This is the outer part of a ducted thruster's propeller. It covers a core that takes the torque from the shaft. Sizes in mm from the hub's pod end.
- Thrust from the blades: 540 N either way, alike, at 1,400 rpm and 31 N·m; peak 40 N·m.
- Nozzle: 248.5 across at the throat. Cold and depth may close the gap by 0.7 a side; the tips must not touch.
- Core: PBT with 30% glass, hub 52 across and 52 long, with three blade stubs centred at 26. They reach radius 78, and are 4.4 thick at radius 32 and 1.8 at the end. Their pitch grows from 277 to 320.
- Each stub has 4 mm holes at radii 40 and 54.
- The join to the core must be permanent.
- Seawater. Operators break propellers, so it must be cheap.
- 300 a year.

Moulding the same glass-filled PBT over the core lets the two fuse, and makes a cheap spare. The plastic also takes up little water, so the tips hardly grow.

At 246 mm the tips clear the throat by 1.2 mm, and about 0.5 mm is left when cold and deep. Each blade is alike at both edges, so it should work about as well astern as ahead. It widens toward the tip, where the pitch is about 330 mm.

At peak torque a blade carries about 280 N, some 54 mm outside radius 32. That is 15 N·m on a section of about 460 mm³, or 33 MPa, with a root 9 mm thick. The blade thins to under 3 mm at the tip.

Over the stubs the skin is about 2.3 mm a side at the root, and 3.5 mm on the hub, so it cools more evenly than a solid blade would. Plastic also fills the stubs' holes and ties both faces together. The hub is drafted both ways from a parting line that follows the blades' roots.

CAD program (CadQuery, mm):

```python
"""Propeller."""

import math
import cadquery as cq

PROP_D = 246
BLADES = 3
BLADE_X = 225
BLADE_L = 44
BLADE_FLARE, BLADE_OFFSET = 22, 4.5  # the straight edges lean out by this angle from so far beside the blade's middle: a pitch of 330 at the tip
BLADE_THICKNESS = [(20, 9), (32, 9), (46, 7.4), (64, 5.8), (82, 4.4), (102, 3.4), (126, 2.6)]
BLADE_EDGE, ROOT_R = 2, 2.5
HUB_X, HUB_D, HUB_L, HUB_DRAFT = 199, 59, 52, 0.5  # its radius falls by the draft from the mould's parting to each end
CORE_D, CORE_HOLES, CORE_HOLE_D = 52, (40, 54), 4  # the skins join through the holes
CORE_BLADE = [(20, 4.4, 0.8), (32, 4.4, 0.8), (46, 3.4, 0.75), (62, 2.4, 0.65), (78, 1.8, 0.5)]  # radius, thickness, share of the blade's width


def polar(radius, degrees):
    return radius * math.cos(math.radians(degrees)), radius * math.sin(math.radians(degrees))


def blade_span(radius):
    return math.atan2(BLADE_OFFSET + radius * math.tan(math.radians(BLADE_FLARE)), radius)


def blade_section(radius, thickness, share=1):
    """A lens round the pitch helix, on the plane that crosses the blade at that radius."""
    span = blade_span(radius)
    depth = thickness * math.hypot(1, BLADE_L / (2 * span * radius))
    along = [k / 4 for k in range(-4, 5)]
    upper, lower = [
        [
            (
                radius * math.tan(span * share * u),
                BLADE_X - HUB_X + BLADE_L * share * u / 2 + side * (depth - (depth - BLADE_EDGE) * abs(u) ** 3) / 2,
            )
            for u in along
        ]
        for side in (1, -1)
    ]
    return (
        cq.Workplane("YZ", origin=(radius, 0, 0))
        .spline(upper)
        .lineTo(*lower[-1])
        .spline(lower[::-1])
        .close()
        .val()
    )


def parting_point(radius, turn, u):
    """On the blade that is turned so far, at u from -1 (its edge toward the pod) to 1."""
    return cq.Vector(*polar(radius, turn + u * math.degrees(blade_span(radius))), BLADE_X - HUB_X + BLADE_L * u / 2)


def hub_outside(d):
    """Drafted both ways from a parting that climbs along each blade's root and falls to the next."""
    r, span = d / 2, math.degrees(blade_span(d / 2))
    runs = [
        (k * 360 / BLADES + a, k * 360 / BLADES + b, way)
        for k in range(BLADES)
        for a, b, way in ((-span, span, 1), (span, 360 / BLADES - span, -1))
    ]
    along = [k / 8 for k in range(9)]

    def ring(radius, height):
        return cq.Wire.assembleEdges(
            [
                cq.Edge.makeSpline(
                    [cq.Vector(*polar(radius, a + (b - a) * t), height(way * (2 * t - 1))) for t in along],
                    parameters=along,
                )
                for a, b, way in runs
            ]
        )

    rings = [
        ring(r - HUB_DRAFT, lambda u: 0),
        ring(r, lambda u: parting_point(r, 0, u).z),
        ring(r - HUB_DRAFT, lambda u: HUB_L),
    ]
    return cq.Workplane(obj=cq.Solid.makeLoft(rings, True))


def add_blades(body, blade):
    for k in range(BLADES):
        body = body.union(blade.rotate((0, 0, 0), (0, 0, 1), k * 360 / BLADES))
    return body


def core_outside():
    holes = (
        cq.Workplane("XY")
        .pushPoints([(r, 0) for r in CORE_HOLES])
        .circle(CORE_HOLE_D / 2)
        .extrude(HUB_L)
    )
    stub = cq.Workplane(obj=cq.Solid.makeLoft([blade_section(*row) for row in CORE_BLADE])).cut(holes)
    return add_blades(hub_outside(CORE_D), stub)


def propeller_outside():
    disc = cq.Workplane("XY").cylinder(4 * HUB_L, PROP_D / 2).rotate((0, 0, 0), (0, 0, 1), 180)
    blade = cq.Workplane(obj=cq.Solid.makeLoft([blade_section(*row) for row in BLADE_THICKNESS])).intersect(disc)

    root = HUB_D / 2 - 2 * HUB_DRAFT
    hub = cq.Workplane("XY").circle(root).extrude(HUB_L).rotate((0, 0, 0), (0, 0, 1), 180 / BLADES)
    return (
        add_blades(hub, blade)
        .edges("%BSPLINE")
        .filter(
            lambda e: e.Length() > BLADE_L
            and all(abs(math.hypot(p.x, p.y) - root) < 0.01 for p in e.positions([0, 0.5, 1]))
        )
        .fillet(ROOT_R)
        .union(hub_outside(HUB_D))
    )


def make_propeller():
    """z = 0 on the hub's face toward the pod; the first blade lies along +x."""
    return propeller_outside().cut(core_outside())


result = make_propeller()
```
